- Holds 10 litres of crop spray under a drone's frame and must drain to its pump.
- Datum: underside of the frame's lower plate, at the frame's centre; nose at -y.
- It hangs on two level bars, 12 mm wide and 8 thick, centred at x = ±111, tops at z = -30, from y = -43 to 150. They slide in from the sides. Posts 8 mm across flats hold them from above at y = -35 and 80.
- A filler neck with a 56.8 mm spigot enters the top at x = 0, y = 140. An outlet and a float switch each need a 25 mm hole; the outlet's fittings hang 67 mm below the tank.
- Room: x ±130, y -153 to 207, z down to -211. In front stands the holder of the spray boom. The shell's floor, at z = -52, has an opening for the tank: x ±128, y -154 to 192, narrowing forward of y = -76 to x ±108.
- Pull-ups load the liquid to about 2.2 times its weight, 216 N. It also sloshes when the drone brakes.
- Farm chemicals and sun.
- 100 a year, with little money for tools.

HDPE bears farm chemicals, and rotational moulding makes a closed tank from a cheap two-part mould. Blow moulding would want a dearer tool than 100 a year can pay for. The powder is a UV-stabilised grade, as plain HDPE turns brittle in the sun. The wall is 2.5 mm, with outer edges rounded to 10 mm so that the powder covers them.

The posts have to pass the tank's sides, so I draw upright ribs in there, 46 mm deep at y = -35 and 80. Inside, the same ribs are baffles that slow the liquid fore and aft. They have 15° of draft. A groove along each side takes the bar. With about 100 mm of roof bearing on each, 216 N is about 1 N per mm.

The floor falls to a level sump above the outlet: 14.5° from the front, 6° from the rear and at least 3° from the sides. The float switch enters the rear wall low down, to warn of the last litre. The three holes are cut after moulding. Calculated volume is about 10.4 litres, to be checked by filling.

The front wall, at y = -148, stands 5 mm behind the boom's holder. A moulded tank can be 1% out, which is 3 mm over the 288 mm from the filler neck, so at least 2 mm remain. With the wall 4 mm further forward the gap would be only 1 mm, and the two might touch. The floor's depth allows for the same 1%: a tank that small all round holds 3% less, which leaves 10.1 of the 10.4 litres. With the floor 3 mm higher the tank would hold about 10.2 litres, and 9.9 if it came out small, which is too little.

CAD program (FreeCAD, mm):

```python
"""Tank, moulded from UV-stabilised HDPE. Here z = 0 lies 21.9 mm above the brief's datum, the underside of the lower plate."""

import math
import FreeCAD as App
import Part
from FreeCAD import Vector

PLATE_T, PLATE_GAP = 1.9, 40
PLATE_OUT = PLATE_GAP / 2 + PLATE_T
TANK_POST = 30
TANK_WALL, TANK_R, TANK_TOP, TANK_FRONT, TANK_REAR, TANK_W = 2.5, 10, -27, -148, 190, 252
TANK_NOSE_W, TANK_SHOULDER = 212, -76
FLOOR_FRONT, FLOOR_FALL, SUMP_Y = -144, 14.5, 90  # falls in degrees
SUMP_L, SUMP_LEFT, REAR_FALL, LEFT_FALL = 38, -20, 6, 3
SUMP_Z = FLOOR_FRONT - (SUMP_Y - TANK_FRONT) * math.tan(math.radians(FLOOR_FALL))
FLOOR_LEFT, FLOOR_RIGHT, LEFT_LEAN, RIGHT_RISE, LEFT_SPREAD = -86, 18, 22, 19, 9
BAFFLES, BAFFLE_DEPTH, BAFFLE_R, BAFFLE_DRAFT = (-35, 80), 46, 12, 15  # upright ribs drawn in from both sides
GROOVE_X, GROOVE_H, GROOVE_R, GROOVE_DRAFT = 101, 18, 3, (2, 10)  # drafts of roof and floor
BAR_W = 12
BAR_X = 111
BAR_TOP = -PLATE_OUT - TANK_POST
PORT_HOLE = 25
OUTLET_Y = SUMP_Y + SUMP_L / 2
FLOAT_X = -30
FLOAT_Z = -171
FILLER_Y = 140
FILLER_HOLE = 57


X, Y, Z = Vector(1, 0, 0), Vector(0, 1, 0), Vector(0, 0, 1)


def slope(degrees):
    return math.tan(math.radians(degrees))


def tank_faces():
    """Each face of the tank as a point on it and the way out."""
    taper = (TANK_W - TANK_NOSE_W) / 2 / (TANK_SHOULDER - TANK_FRONT)
    return [((0, 0, TANK_TOP), Z), ((0, TANK_FRONT, 0), -Y), ((0, TANK_REAR, 0), Y),
            *[((side * TANK_W / 2, TANK_SHOULDER, 0), Vector(side, -lean, 0)) for side in (-1, 1) for lean in (0, taper)],
            ((0, TANK_FRONT, FLOOR_FRONT), Vector(0, -slope(FLOOR_FALL), -1)), ((0, 0, SUMP_Z), -Z),
            ((0, SUMP_Y + SUMP_L, SUMP_Z), Vector(0, slope(REAR_FALL), -1)), ((SUMP_LEFT, 0, SUMP_Z), Vector(-slope(LEFT_FALL), 0, -1)),
            ((FLOOR_RIGHT, TANK_FRONT, FLOOR_FRONT), Vector(slope(RIGHT_RISE), -slope(FLOOR_FALL), -1)),
            ((FLOOR_LEFT, TANK_FRONT, FLOOR_FRONT), Vector(-1, -slope(LEFT_SPREAD), -slope(LEFT_LEAN)))]


def recess(corners, placement, radius):
    """A drafted recess with its inmost corner or corners rounded, grown by the radius of the tank's edges."""
    corners = [Vector(x, y, 0) for x, y in corners]
    turns = []
    for before, corner, after in zip(corners[-1:] + corners[:-1], corners, corners[1:] + corners[:1]):
        back, ahead = (before - corner).normalize(), (after - corner).normalize()
        inward, half = (back + ahead).normalize(), back.getAngle(ahead) / 2
        start = end = grown = corner - inward * (TANK_R / math.sin(half))
        arcs = []
        if abs(corner.x) < TANK_W / 2:
            reach = (radius + TANK_R) / math.tan(half)
            start, end = grown + back * reach, grown + ahead * reach
            circle = Part.Circle(corner + inward * (radius / math.sin(half)), Z, radius + TANK_R)
            arcs = [Part.Arc(circle, circle.parameter(start), circle.parameter(end)).toShape()]
        turns.append((start, arcs, end))
    edges = []
    for (_, arcs, end), (start, _, _) in zip(turns, turns[1:] + turns[:1]):
        edges += arcs + [Part.LineSegment(end, start).toShape()]
    solid = Part.Face(Part.Wire(edges)).extrude(-Z * 300)
    solid.Placement = placement
    return solid


def tank_body(inset=0):
    """A core with sharp edges, grown all round."""
    far, tip, roof = TANK_W / 2 + 5, TANK_W / 2 - BAFFLE_DEPTH, BAR_TOP + (GROOVE_X - BAR_X + BAR_W / 2) * slope(GROOVE_DRAFT[0])
    apex = tip + BAFFLE_R - BAFFLE_R / math.sin(math.radians(BAFFLE_DRAFT))
    mouth, rise, drop = (far - apex) * slope(BAFFLE_DRAFT), *[(far - GROOVE_X) * slope(draft) for draft in GROOVE_DRAFT]
    body = Part.makeBox(600, 600, 600, Vector(-300, -300, -300))
    for point, way in tank_faces():
        outside = Part.makeBox(2000, 2000, 1000, Vector(-1000, -1000, -TANK_R))
        outside.Placement = App.Placement(Vector(*point), App.Rotation(Z, way))
        body = body.cut(outside)
    for side in (-1, 1):
        for y in BAFFLES:
            baffle = [(side * apex, y), (side * far, y - side * mouth), (side * far, y + side * mouth)]
            body = body.cut(recess(baffle, App.Placement(), BAFFLE_R))
        groove = [(side * GROOVE_X, roof), (side * GROOVE_X, roof - GROOVE_H), (side * far, roof - GROOVE_H - drop), (side * far, roof + rise)][::side]
        body = body.cut(recess(groove, App.Placement(Vector(0, BAFFLES[0], 0), App.Rotation(X, 90)), GROOVE_R))
    return body.removeSplitter().Solids[0].makeOffsetShape(TANK_R - inset, 0.0001, inter=True, join=0)


PORT_FACES = [(Vector(0, OUTLET_Y, SUMP_Z), -Z), (Vector(FLOAT_X, TANK_REAR, FLOAT_Z), Y)]

tank = tank_body().cut(tank_body(TANK_WALL))
tank = tank.cut(Part.makeCylinder(FILLER_HOLE / 2, 10, Vector(0, FILLER_Y, TANK_TOP - 5)))
for point, way in PORT_FACES:
    tank = tank.cut(Part.makeCylinder(PORT_HOLE / 2, 10, point - way * 5, way))

result = tank
Part.show(result)
```
